Inside a robot's elbow, this gear carries a servo motor's torque into a cycloidal reducer by driving its three crank gears together, each of module 1 with 42 teeth, spaced evenly at 29.5 mm from the motor's axis and lying 67 to 77 mm from the motor's flange face. The motor's pilot stands 3.5 mm proud of that face, and its 24 mm shaft ends 40 mm from the face, with an 8 mm key, 3 mm proud, from 6 to 35 mm and an M6 thread in its end; the way in is 42 mm across as far as 51 mm, and 28 mm beyond. The gear passes 10 N·m at the peak at up to 3,850 rpm in grease, each mesh needs 0.09 mm of backlash, of which the crank gears give 0.02, and the yearly number is 1,500.

With 42 teeth at 29.5 mm, the gear must have 17. Its teeth are then only 19 mm across the tips, too small to take a 24 mm shaft, so they sit on a stem ahead of it.

A 38 mm hub starts at 4 mm, 0.5 mm clear of the pilot, grips the shaft and key and ends at 46 mm, before the passage narrows. From there a 14 mm stem runs to the teeth at 66 to 78 mm. It is thinner than the 14.5 mm root circle, so hob and grinding wheel run out over it. The hub stands only 20 mm behind the teeth, so both must be small: a hob and a profile wheel of at most 40 mm across. A 6.6 mm hole through stem and teeth takes one long M6 screw, which draws the hub's floor against the shaft's end. The hollow stem still has 510 mm³ in torsion: 10 N·m is 20 MPa.

Three meshes share the torque, about 390 N each. The part is turned and hobbed from 16MnCr5, case-hardened, and ground in the bore and on the flanks. The keyway is slotted before hardening. In a plain blind bore the tool would have nowhere to run out, so the bore has a groove from 36 mm to its floor at 40 mm. The keyway's corners reach 31.6 mm across; the groove is 32 mm across, which leaves 3 mm of hub wall. The teeth are thinned by 0.07 mm for the backlash.

CAD program (CadQuery, mm):

```python
"""J3 input gear."""

import math
import cadquery as cq


def polar(r, degrees):
    return r * math.cos(math.radians(degrees)), r * math.sin(math.radians(degrees))


LEAD_IN = 0.5
EASY = 0.07  # the thinning of a gear that a motor's or a reducer's pilot locates: its mesh has 0.09 modules of backlash, the others 0.04
KEY_PROUD = {4: 1.5, 5: 2, 6: 2.5, 8: 3}
SHAFT, SHAFT_LONG, KEY = 24, 40, 8  # J3
MODULE, COUNT = 1, 17
TEETH_START, TEETH_END = 66, 78
KEY_GROOVE = 32  # across the groove at the bore's floor, where the keyway's slotting tool runs out; the keyway's corners reach 31.6
START = 4
HUB, HUB_END = 38, 46
NECK = 14
SCREW_HOLE = 6.6
BORE_END = SHAFT_LONG - 4


def spun():
    """The outside and the bore; edges that look into a neck, and those of screw holes, stay square."""
    hub_r, neck_r, bore_r = HUB / 2, NECK / 2, SHAFT / 2
    tip_r = MODULE * (COUNT + 2) / 2
    return (
        cq.Workplane("XZ")
        .polyline([
            (hub_r - LEAD_IN, START), (hub_r, START + LEAD_IN),
            (hub_r, HUB_END), (neck_r, HUB_END),
            (neck_r, TEETH_START), (tip_r, TEETH_START),
            (tip_r, TEETH_END - LEAD_IN), (tip_r - LEAD_IN, TEETH_END),
            (SCREW_HOLE / 2, TEETH_END), (SCREW_HOLE / 2, SHAFT_LONG),
            (KEY_GROOVE / 2, SHAFT_LONG), (KEY_GROOVE / 2, BORE_END),
            (bore_r + LEAD_IN, BORE_END), (bore_r, BORE_END - LEAD_IN),
            (bore_r, START + LEAD_IN), (bore_r + LEAD_IN, START),
        ])
        .close()
        .revolve(360, (0, 0), (0, 1))
    )


def half_tooth(module, count, r, thinner):
    """Half the angle that a 20 degree involute tooth takes at a radius."""
    pitch_r = module * count / 2
    pitch_roll, roll = (math.acos(min(1, pitch_r * math.cos(math.radians(20)) / at)) for at in (pitch_r, r))
    return math.degrees((math.pi * module / 2 - thinner) / 2 / pitch_r + math.tan(pitch_roll) - pitch_roll - math.tan(roll) + roll)


def tooth_gaps():
    """Involute gaps; a tooth stands on +x."""
    pitch_r = MODULE * COUNT / 2
    root, top, step = pitch_r - 1.25 * MODULE, pitch_r + 1.05 * MODULE, 360 / COUNT
    foot = max(pitch_r * math.cos(math.radians(20)), pitch_r - MODULE)

    def flank(middle, side):
        points = []
        for r in (root, foot, pitch_r + 0.1 * MODULE, top):
            half = half_tooth(MODULE, COUNT, r, MODULE * EASY)
            if r == root:
                half += math.degrees(0.15 * MODULE / r)
            points.append(polar(r, middle + side * half))
        return points

    gaps = cq.Workplane("XY", origin=(0, 0, TEETH_START)).circle(top + MODULE)
    for k in range(COUNT):
        up, down = flank(k * step, -1), flank(k * step, 1)[::-1]
        gaps = gaps.lineTo(*up[0]) if k else gaps.moveTo(*up[0])
        gaps = (
            gaps.lineTo(*up[1])
            .threePointArc(up[2], up[3])
            .lineTo(*down[0])
            .threePointArc(down[1], down[2])
            .lineTo(*down[3])
        )
    return gaps.close().extrude(TEETH_END - TEETH_START)


def keyway_top(bore, key):
    return bore / 2 + KEY_PROUD[key] + 0.3


keyway = cq.Workplane("XY", origin=(0, 0, START)).box(
    keyway_top(SHAFT, KEY), KEY, BORE_END - START, centered=(False, True, False)
)

result = spun().cut(tooth_gaps()).cut(keyway)
```
